Design the right outer wing panel of a 3.8 kg drone. y is measured outward from the aircraft's centre, z upward from the ground as it stands on its tail.

The panel runs from y = 273 to a raked tip at 625. Leading and trailing edge and thickness: z = 360, 138 and 22 at y = 273; 303, 151 and 13.5 at y = 550. A separate root rib is glued to its inner end. The rib's latch plate lies flush in the panel's belly side. It spans z = 260 to 326 as far as y = 275; from there a tongue tapers from z = 261 to 286 down to 265 to 281 at y = 293. The plate's underside is 8.5 from the chord plane. An 11.9 carbon tube enters at z = 272 and ends at y = 436.

An elevon, out to y = 561.5, turns ±30° on a 1.5 wire. The hinge line is at z = 250 less 0.105 y. The elevon's nose radius falls from 7.6 at y = 283 to 4.1 at y = 551. Bearing bushes are 3 across and 3 long. A 5 mm glass rod at y = 611 reaches down to the ground as a foot.

At 3 g panel and rib lift 29 N, centred at y = 419; the elevon adds 6 N. Rain. 250 a year.

Weight decides this part, and there is no tool money in 250 a year for a hollow wing. I sinter it in PA12 as one hollow body with a 0.8 mm skin, 1.2 mm in the raked tip as far as y = 599. Beyond that the tip is solid round the rod.

Ribs 1 mm thick at y = 330, 385, 432 and 490, and one of 1.2 mm at 549, keep the section in shape. The first three have collars, 14.3 mm across, which bond the panel to the carbon tube. Beyond y = 436 the skin carries the small remaining moment.

The ribs have windows, and each cell has its own 4 mm hole in the elevon's cove, so the powder can be blown through.

The cove leaves 0.7 mm round the elevon's nose. Three lugs, 4 mm wide, stand in it at y = 283, 398 and 551. They hold the bushes in 3.3 mm seats, which leaves glue room while the wire lines them up.

At the tip a tapered boss, 8.6 mm across at its mouth, holds the rod over about 29 mm.

CAD program (CadQuery, mm):

```python
"""Right outer wing. It is drawn as the left one, with y outward, and mirrored at the end, so the finished part lies at negative y.
z = 0 is the ground, and +x points to the belly side."""

import math
import cadquery as cq

WALL = 1.2
SKIN = 0.8
SEAM = 0.3  # gap round the root rib's latch plate
WING = [(42, 387, 128, 25.5), (68, 384, 130, 25), (256, 362, 137, 22.5), (330, 351, 140, 20.5), (392, 340, 143, 18.5), (450, 327, 146, 16.5), (550, 303, 151, 13.5)]
WING_TIP = [WING[-1], (580, 275, 149, 11), (600, 252, 145, 9), (612, 233, 142, 7.5), (620, 213, 140, 6), (625, 185, 139, 3.5)]
TRAILING = 1.2  # thickness of trailing edges
ROOT_Y = 68
RIB_Y = 273
TIP_Y = 563
HINGE_Z, HINGE_SWEEP = 250, 6  # the elevon's axis on the centre line, and its sweep
NOSE_R = [(81, 10.2), (569, 3.9)]  # along the hinge: radius of the elevon's nose
COVE_EDGE = [(ROOT_Y, 249.6), (TIP_Y, 194.2)]  # y, z of the wing's edge ahead of the elevon
ROD_Y, ROD_D, ROD_LENGTH = 611, 5, 170


def between(rows, at):
    """The row of a table at any place, in straight lines."""
    k = min(max(sum(r[0] <= at for r in rows) - 1, 0), len(rows) - 2)
    share = (at - rows[k][0]) / (rows[k + 1][0] - rows[k][0])
    return tuple(a + (b - a) * share for a, b in zip(rows[k], rows[k + 1]))


def faired(rows, count):
    """Rows at even steps on curves that pass through the given ones without overshoot."""
    steps = [math.hypot(b[0] - a[0], max(abs(v - u) for u, v in zip(a[1:4], b[1:4]))) for a, b in zip(rows, rows[1:])]
    rates = [[(v - u) / h for u, v in zip(a, b)] for a, b, h in zip(rows, rows[1:], steps)]
    slopes = [rates[0], *([2 * p * q / (p + q) if p * q > 0 else 0 for p, q in zip(a, b)] for a, b in zip(rates, rates[1:])), rates[-1]]
    out = []
    for i in range(count):
        s, k = i * sum(steps) / (count - 1), 0
        while k < len(steps) - 1 and s > steps[k]:
            s, k = s - steps[k], k + 1
        t, h = s / steps[k], steps[k]
        out.append(tuple((1 + 2 * t) * (1 - t) ** 2 * a + t * (1 - t) ** 2 * h * p + t * t * (3 - 2 * t) * b + t * t * (t - 1) * h * q
                         for a, b, p, q in zip(rows[k], rows[k + 1], slopes[k], slopes[k + 1])))
    return out


def half_thickness(z, lead, trail, thick):
    """A symmetric four-digit aerofoil with a blunt trailing edge."""
    c = min(max((lead - z) / (lead - trail), 0), 1)
    return 5 * thick * (0.2969 * c ** 0.5 - 0.126 * c - 0.3516 * c ** 2 + 0.2843 * c ** 3 - 0.1036 * c ** 4) + c * TRAILING / 2


def profile(lead, trail, thick, inset=0, end=None):
    """Points (x, z) round an aerofoil; with an inset, round its room, which ends at z = end."""
    start, end = lead - 2.2 * inset, trail if end is None else end
    places = [start - (start - end) * (1 - math.cos(k * math.pi / 22)) for k in range(1, 12)]
    wall = lambda z: inset * math.hypot(1, half_thickness(z - 0.5, lead, trail, thick) - half_thickness(z + 0.5, lead, trail, thick))
    side = [(max(half_thickness(z, lead, trail, thick) - wall(z), 0.3), z) for z in places]
    return [*side[::-1], (0, start), *((-x, z) for x, z in side)]


def spline_loop(points):
    return cq.Wire.assembleEdges([
        cq.Edge.makeSpline(points, parameters=list(range(len(points)))),
        cq.Edge.makeLine(points[-1], points[0]),
    ])


def aerofoil(y, *sizes):
    return spline_loop([cq.Vector(x, y, z) for x, z in profile(*sizes)])


def hinge_z(y):
    return HINGE_Z - y * math.tan(math.radians(HINGE_SWEEP))


def wing(inset=0):
    """The left wing from inside the root to where the tip rakes back; its room ends ahead of the elevon's cove."""
    rows = faired([between(WING, ROOT_Y - 6), *WING[2:]], 14)
    return cq.Solid.makeLoft([aerofoil(*r, inset, hinge_z(r[0]) + between(NOSE_R, r[0])[1] + 1.8 if inset else None) for r in rows])


def wing_tip(inset=0):
    rows = faired(WING_TIP[:3] if inset else WING_TIP, 5 if inset else 12)
    return cq.Solid.makeLoft([aerofoil(*r, inset, r[2] + 20 if inset else None) for r in rows])


ALONG_HINGE = cq.Vector(0, math.cos(math.radians(HINGE_SWEEP)), -math.sin(math.radians(HINGE_SWEEP)))
HINGE = cq.Plane(origin=(0, 0, HINGE_Z), xDir=(0, ALONG_HINGE.z, -ALONG_HINGE.y), normal=ALONG_HINGE)


def block(x, y, z):
    """A box between two bounds on each axis."""
    return cq.Solid.makeBox(x[1] - x[0], y[1] - y[0], z[1] - z[0], cq.Vector(x[0], y[0], z[0]))


def rod(start, way, d, length):
    return cq.Solid.makeCylinder(d / 2, length, cq.Vector(*start), cq.Vector(*way))


def slab(outline, x0, x1):
    """An outline of (y, z) corners, from x0 to x1."""
    return cq.Workplane("YZ", origin=(x0, 0, 0)).polyline(outline).close().extrude(x1 - x0).val()


ANY = (-700, 700)
UP = (0, 0, 1)
BACK_WAY = (-1, 0, 0)
LEFT = (0, 1, 0)
SPAR_Z = 272
JOINER_D = 11.9
JOINER_Y = (136, 436)
BOND = 0.3  # glue line of round seats, on the diameter
SLACK = 0.5
RIB, RIB_FRAME, RIB_POST = 1.0, 1.5, 17  # thickness of ribs; what their windows leave under the skin and at a spar
OUTER_RIBS_Y = (330, 385, 432, 490, WING[-1][0] - RIB)
LATCH_X = 8.5
LEAF_Z = (288, 326)
LATCH = [(240, 262), (272, 260), (293, 265), (293, 281), (275, 286), (275, LEAF_Z[1]), (240, LEAF_Z[1])]
BUSH_WALL = 0.75
BUSH_LENGTH = 3
LUG = 4
COVE_GAP = 0.7
OUTER_HINGE = (1.5, (285, 400, 554))  # diameter of the wire, and the lugs' places along the hinge


def rib_windows(rows, y, end, post):
    """The two openings in a rib at y, through which the powder is brushed and blown out. They leave a frame under the skin, and a post on the spar's line."""
    outline = aerofoil(y - 1, *between(rows, y)[1:], SKIN + RIB_FRAME, end)
    window = cq.Solid.extrudeLinear(outline, [], cq.Vector(0, RIB + 2, 0))
    return window.cut(block(ANY, ANY, (post - RIB_POST / 2, post + RIB_POST / 2))).Solids()


def grown(outline, by, x0, x1):
    return cq.Workplane("YZ", origin=(x0, 0, 0)).polyline(outline).close().offset2D(by).extrude(x1 - x0).val()


def cove():
    """The room that the elevon takes out of the wing."""
    s0, s1 = 40, 600
    round_part = cq.Solid.makeCone(
        between(NOSE_R, s0)[1] + COVE_GAP, between(NOSE_R, s1)[1] + COVE_GAP, s1 - s0, cq.Vector(0, 0, s0), cq.Vector(0, 0, 1)
    ).moved(HINGE.location)
    return [round_part.intersect(block(ANY, (0, TIP_Y), ANY)), slab([between(COVE_EDGE, 0), (0, 100), (TIP_Y, 100), COVE_EDGE[1]], -30, 30)]


def lug_radius(s):
    return min(3.2, between(NOSE_R, s)[1] - 1.4)


def hinge_lugs(hinge):
    d, stations = hinge
    lugs = []
    for s in stations:
        r, root = lug_radius(s), -between(NOSE_R, s)[1] - 1.6
        bush_seat = (
            cq.Workplane(HINGE)
            .workplane(offset=s + LUG / 2 - BUSH_LENGTH)
            .circle((d + 2 * BUSH_WALL + BOND) / 2)
            .extrude(BUSH_LENGTH + 0.2)
        )
        lug = (
            cq.Workplane(HINGE)
            .workplane(offset=s - LUG / 2)
            .moveTo(0, r)
            .lineTo(root, r)
            .lineTo(root, -r)
            .lineTo(0, -r)
            .threePointArc((r, 0), (0, r))
            .close()
            .moveTo(0, 0)
            .circle((d + SLACK) / 2)
            .extrude(LUG)
            .cut(bush_seat)
        )
        lugs += lug.solids().vals()
    return lugs


def make_left_outer_wing():
    # walls, ribs and bosses
    room = wing(SKIN).intersect(block(ANY, (RIB_Y + RIB, OUTER_RIBS_Y[-1]), ANY))
    room = room.cut(*(block(ANY, (y, y + RIB), ANY) for y in OUTER_RIBS_Y[:-1]))
    room = room.fuse(*(window for y in (RIB_Y, *OUTER_RIBS_Y) for window in rib_windows(WING, y, hinge_z(y) + 14, SPAR_Z)))
    room = room.cut(grown(LATCH, 1.5, LATCH_X - BOND / 2 - RIB, 30))
    room = room.cut(*(rod((0, y - 2, SPAR_Z), LEFT, JOINER_D + 2.4, 6) for y in OUTER_RIBS_Y[:3]))

    outer = wing().fuse(wing_tip()).intersect(block(ANY, (RIB_Y, 700), ANY))

    # socket of the tip rod
    socket_r = ROD_D / 2 + 1.8
    socket = cq.Solid.makeCone(
        socket_r, socket_r - 62 * math.tan(math.radians(1.5)), 62, cq.Vector(0, ROD_Y, WING_TIP[3][2] - 1), cq.Vector(*UP)
    )
    outer = outer.fuse(socket).clean()

    for tool in cove():
        outer = outer.cut(tool)
    outer = outer.cut(*room.Solids())
    tip_room = wing_tip(WALL).intersect(block(ANY, (WING_TIP[0][0] + 0.2, WING_TIP[2][0] - 1), ANY))
    outer = outer.cut(tip_room.cut(block(ANY, (0, TIP_Y + RIB), (0, hinge_z(TIP_Y) + 9))))
    outer = outer.cut(
        grown(LATCH, SEAM, LATCH_X - BOND / 2, 30),
        rod((0, 0, SPAR_Z), LEFT, JOINER_D + BOND, JOINER_Y[1] + 2),
        rod((0, ROD_Y, 0), UP, ROD_D + BOND, ROD_LENGTH),
    )
    # each cell is blown through from a hole in the cove
    outer = outer.cut(
        *(rod((0, 0, y - 25), BACK_WAY, 4, 16).moved(HINGE.location) for y in OUTER_RIBS_Y),
        rod((0, TIP_Y - 1, 182), LEFT, 4, 5),
    )
    return outer.fuse(*hinge_lugs(OUTER_HINGE))


shape = make_left_outer_wing()

result = cq.Workplane(obj=shape.mirror("XZ"))
```
